This upright plate joins an actuator's base to its screw bearing housing and anchors the travel stop. Yearly need: 300.

Datum: inner face x = 0, motor toward +x; y = 0 central; z = 0 underside.

- Base end: M5 threads at y = ±5, ±15, z = 5.5; 3 mm dowels, 5 mm proud, at y = ±10, z = 3.
- Housing, axis z = 41: barrel 39.96 mm, end face at x = 7. M3 threads on a 28 mm circle, 60° either side of horizontal; 3 mm dowel 16.5 mm above the axis.
- A 12 mm screw shaft passes through.
- Keys reach four screws on a 29 mm circle, 30° either side of horizontal.
- Stop rod: 12.9 mm foot ending at x = 2, y = 25.5, z = 40, M5 thread; 1,300 N.
- Carriage: end 59.7 mm wide, z = 13.5 to 25.7, top corners chamfered 0.5 mm, may reach x = 1.2.
- Host M5 screws from below: x = 8, y = ±22.5.
- Shaft thrust 820 N, 1,300 N in an overrun.
- Within 80 x 85 mm.

Everything here is located from one plate, so I mill and bore it from 6061-T6, 16 x 68 x 74 mm, anodised.

The 40 mm housing pilot is cut 9 mm deep from the motor side. It leaves a 7 mm floor with an 18 mm passage for the shaft. M3 heads sink 3.5 mm into the inner face and keep 3.5 mm of metal under them. The base screws' heads sink 5.5 mm from the other side.

A pocket 63 x 15 mm and 2 mm deep lets the carriage come to x = 1.2 without touching. A 13 mm recess, also 2 mm deep, seats the stop rod's foot.

Four 4 mm holes pass the keys, and a 3.1 mm hole takes the housing's dowel. Two M5 threads in the underside let the host hold the plate directly against the tilting thrust. The side edges also carry two M3 threads each, and the top corners are chamfered 3 mm.

CAD program (build123d, mm):

```python
"""End plate."""

import math
from build123d import *

AXIS_Z = 41
LEAD_IN = 0.5
MOUTH = 0.25
PITCH = {2: 0.4, 2.5: 0.45, 3: 0.5, 4: 0.7, 5: 0.8}
CORE = {3: 2.5, 4: 3.3, 5: 4.2}
CLEAR = {2: 2.2, 2.5: 2.7, 3: 3.4, 4: 4.3, 5: 5.5}
COUNTERBORE = {3: 6, 4: 8, 5: 9}
SPARE_PITCHES = 2.5  # a blind hole is drilled this far past its thread
SLIP = 0.02
REAM_STOCK, REAM_ROOM = 0.2, 1  # a reamed hole is drilled this much smaller, and this much deeper
PLUS_X, MINUS_X = (1, 0, 0), (-1, 0, 0)
DOWN = (0, 0, -1)


def around(x, circle, angles):
    """Points on a bolt circle about the X axis; the angles start at +Y."""
    return [(x, circle / 2 * math.cos(math.radians(a)), circle / 2 * math.sin(math.radians(a))) for a in angles]


JOINT_Z = 5.5
JOINT_PITCH = 10
JOINT_DOWEL_Z = 3
JOINT_SCREWS = [(0, (k - 1.5) * JOINT_PITCH, JOINT_Z) for k in range(4)]
JOINT_DOWELS = [(0, side * JOINT_PITCH, JOINT_DOWEL_Z) for side in (-1, 1)]
DOWEL_D, DOWEL_L, DOWEL_IN = 3, 12, 7
NUT_CIRCLE, NUT_ANGLES = 29, (30, 150, 210, 330)
STOP_Y, STOP_Z = 25.5, AXIS_Z - 1
BUFFER_D = 13
FOOT_SUNK = 2
PLATE_T, PLATE_W, PLATE_H, PLATE_CORNER = 16, 68, 74, 3
EDGE_HOLE_X, EDGE_HOLE_PITCH, EDGE_THREAD = 11.5, 61.5, 7
EDGE_HOLES = {side: [(EDGE_HOLE_X, side * PLATE_W / 2, PLATE_H / 2 + k * EDGE_HOLE_PITCH / 2) for k in (-1, 1)] for side in (-1, 1)}
PILOT_DEPTH, PLATE_BORE = 9, 18
JOINT_SEAT, HOUSING_SEAT = 5.5, 3.5  # depths of the counterbores
DOWEL_ROOM = DOWEL_L - DOWEL_IN + 1
PLATE_HOST_PITCH, PLATE_HOST_THREAD = 45, 10  # two more host screws, M5, hold the plate itself down
PLATE_HOST_HOLES = [(PLATE_T / 2, side * PLATE_HOST_PITCH / 2, 0) for side in (-1, 1)]
RELIEF_W, RELIEF_H, RELIEF_Z, RELIEF_R, RELIEF_DEPTH = 63, 15, 19.5, 4.5, 2  # takes the carriage's end while the buffer is squeezed
HOUSING_D = 40
BOLT_CIRCLE, BOLT_ANGLES = 28, (60, 120, 240, 300)  # clearance holes here; the threads are in the housing
CLOCK_CIRCLE, CLOCK_ANGLES, CLOCK_HOLE = 33, (90,), 3.1  # one dowel clocks the housing in the plate
ACCESS_D = 4  # a straight key passes through the plate to each of the four screws
HOUSING_SCREWS, CLOCK_DOWEL, ACCESS_HOLES = ([(x, y, z + AXIS_Z) for x, y, z in around(0, *circle)]
                                             for circle in ((BOLT_CIRCLE, BOLT_ANGLES), (CLOCK_CIRCLE, CLOCK_ANGLES), (NUT_CIRCLE, NUT_ANGLES)))


def at(point, way):
    """A place whose Z axis points the given way."""
    return Plane(origin=point, z_dir=way).location


def holes(points, way):
    """Places on a face that looks the given way."""
    return Locations(*[at(point, way) for point in points])


def drilled(d, thread):
    """Depth of the core hole under a blind thread."""
    return round(thread + SPARE_PITCHES * PITCH[d], 1)


def tapped(d, thread):
    """A blind metric thread at the current places."""
    CounterSinkHole(d / 2, d / 2 + MOUTH, thread, counter_sink_angle=90)
    Hole(CORE[d] / 2, drilled(d, thread))


with BuildPart() as plate:
    with BuildSketch(Plane.YZ) as face:
        Rectangle(PLATE_W, PLATE_H, align=(Align.CENTER, Align.MIN))
        chamfer(face.vertices().group_by(Axis.Y)[-1], PLATE_CORNER)
    extrude(amount=PLATE_T)
    with holes([(PLATE_T, 0, AXIS_Z)], PLUS_X):
        CounterBoreHole(PLATE_BORE / 2, HOUSING_D / 2, PILOT_DEPTH)
    chamfer(plate.edges().filter_by(GeomType.CIRCLE).group_by(Axis.X)[-1], LEAD_IN)
    with holes(HOUSING_SCREWS, MINUS_X):
        CounterBoreHole(CLEAR[3] / 2, COUNTERBORE[3] / 2, HOUSING_SEAT)
    with holes([(PLATE_T, y, z) for _, y, z in JOINT_SCREWS], PLUS_X):
        CounterBoreHole(CLEAR[5] / 2, COUNTERBORE[5] / 2, JOINT_SEAT)
    with holes(JOINT_DOWELS, MINUS_X):
        Hole((DOWEL_D + SLIP) / 2, DOWEL_ROOM)
        Hole((DOWEL_D - REAM_STOCK) / 2, DOWEL_ROOM + REAM_ROOM)
    with holes(CLOCK_DOWEL, MINUS_X):
        Hole(CLOCK_HOLE / 2)
    with holes(ACCESS_HOLES, MINUS_X):
        Hole(ACCESS_D / 2)
    with holes([(0, STOP_Y, STOP_Z)], MINUS_X):
        CounterBoreHole(CLEAR[5] / 2, BUFFER_D / 2, FOOT_SUNK)
    with BuildSketch(Plane.YZ):
        with Locations((0, RELIEF_Z)):
            RectangleRounded(RELIEF_W, RELIEF_H, RELIEF_R)
    extrude(amount=RELIEF_DEPTH, mode=Mode.SUBTRACT)
    with holes(PLATE_HOST_HOLES, DOWN):
        tapped(5, PLATE_HOST_THREAD)
    for side, points in EDGE_HOLES.items():
        with holes(points, (0, side, 0)):
            tapped(3, EDGE_THREAD)

result = plate.part
```
